Under a survey drone hangs a battery box, open at the rear; you have its floor. Datum is the aircraft's centre, x across and y aft.

- Supports below: four saddles at (±68, ±67), each with two 2.2 mm tapping screws, 9 mm fore and aft of its centre.
- Side rails above: M2.5 threads at x = ±78, y = −53, 12 and 77.
- Payload posts below: M3 at (±35, −52), (35, 52) and (−35, 58).
- Walls: outer faces at x = ±87; the box runs from y = −102 to 102.
- Battery: 161 × 191 mm, centred, on 40 mm square pads at (±51, ±24). A 25 mm strap loops round its length and under the floor.

Battery and payload weigh 6.1 kg together; a 4 g landing makes that 240 N. Keep it light and weatherproof. We build 200 a year.

One flat sheet can tie the battery, payload and supports together. I use 1.5 mm 5052-H32 aluminium, laser-cut and anodised. At 200 a year the laser needs no tooling, and all holes come from one program in true position.

The sheet is 174 × 206 mm, with a 2 mm tail past the box at the rear. Each payload post lies within 37 mm of a saddle, so its load crosses little unsupported sheet. In the landing case each saddle bears about 60 N.

Two slots, 29 × 4.4 mm, lie at y = ±95. They are in line with the battery's ends, so the strap drops straight down its faces.

Five rounded windows remove about 35 g. One is 56 × 80 mm in the middle and four are 40 × 28 mm near the ends. They stay clear of every screw. Screw holes are 2.9 mm for the saddles and rails and 3.4 mm for the posts.

The model, in CadQuery:

```python
"""Box floor."""

import cadquery as cq

M25_CLEAR = 2.9
M3_CLEAR = 3.4
LEG_Y = 67
BOX_W = 174
BOX_L = 204
PANEL_T = 1.5
BOX_INSIDE_X = BOX_W / 2 - PANEL_T
RAIL_Y = 12
RAIL_HOLE = 7.5
RAIL_YS = (-65, 0, 65)
SADDLE_X = 68
SADDLE_SCREW_Y = 9
BATTERY_SIZE = (161, 191, 68)
STRAP_W = 25
FLOOR_TAIL = 2
FLOOR_WINDOW = (56, 80)
END_WINDOW, END_WINDOW_AT = (40, 28), (38, 80)
STUD_AT = (35, 52)
KEY_STUD_Y = 58


def corners(x, y):
    return [(-x, -y), (x, -y), (x, y), (-x, y)]


def pad(points, size, radius):
    """Rounded rectangles at points of the floor, as thick as the panel."""
    return cq.Workplane("XY").pushPoints(points).rect(*size).extrude(PANEL_T).edges("|Z").fillet(radius)


CENTRE = [(0, 0)]
SADDLE_HOLES = [(x, y + side * SADDLE_SCREW_Y) for x, y in corners(SADDLE_X, LEG_Y) for side in (-1, 1)]
RAIL_HOLES = [(side * (BOX_INSIDE_X - RAIL_HOLE), RAIL_Y + y) for side in (-1, 1) for y in RAIL_YS]
STUDS = [*corners(*STUD_AT)[:3], (-STUD_AT[0], KEY_STUD_Y)]
STRAP_SLOTS = [(0, side * (BATTERY_SIZE[1] / 2 - 0.5)) for side in (-1, 1)]

floor = (
    pad([(0, FLOOR_TAIL / 2)], (BOX_W, BOX_L + FLOOR_TAIL), 1)
    .cut(pad(STRAP_SLOTS, (STRAP_W + 4, 4.4), 2.1))
    .cut(pad(CENTRE, FLOOR_WINDOW, 10))
    .cut(pad(corners(*END_WINDOW_AT), END_WINDOW, 8))
)
screw_holes = cq.Workplane("XY").pushPoints([*SADDLE_HOLES, *RAIL_HOLES]).circle(M25_CLEAR / 2).extrude(PANEL_T)
stud_holes = cq.Workplane("XY").pushPoints(STUDS).circle(M3_CLEAR / 2).extrude(PANEL_T)

result = floor.cut(screw_holes).cut(stud_holes)
```
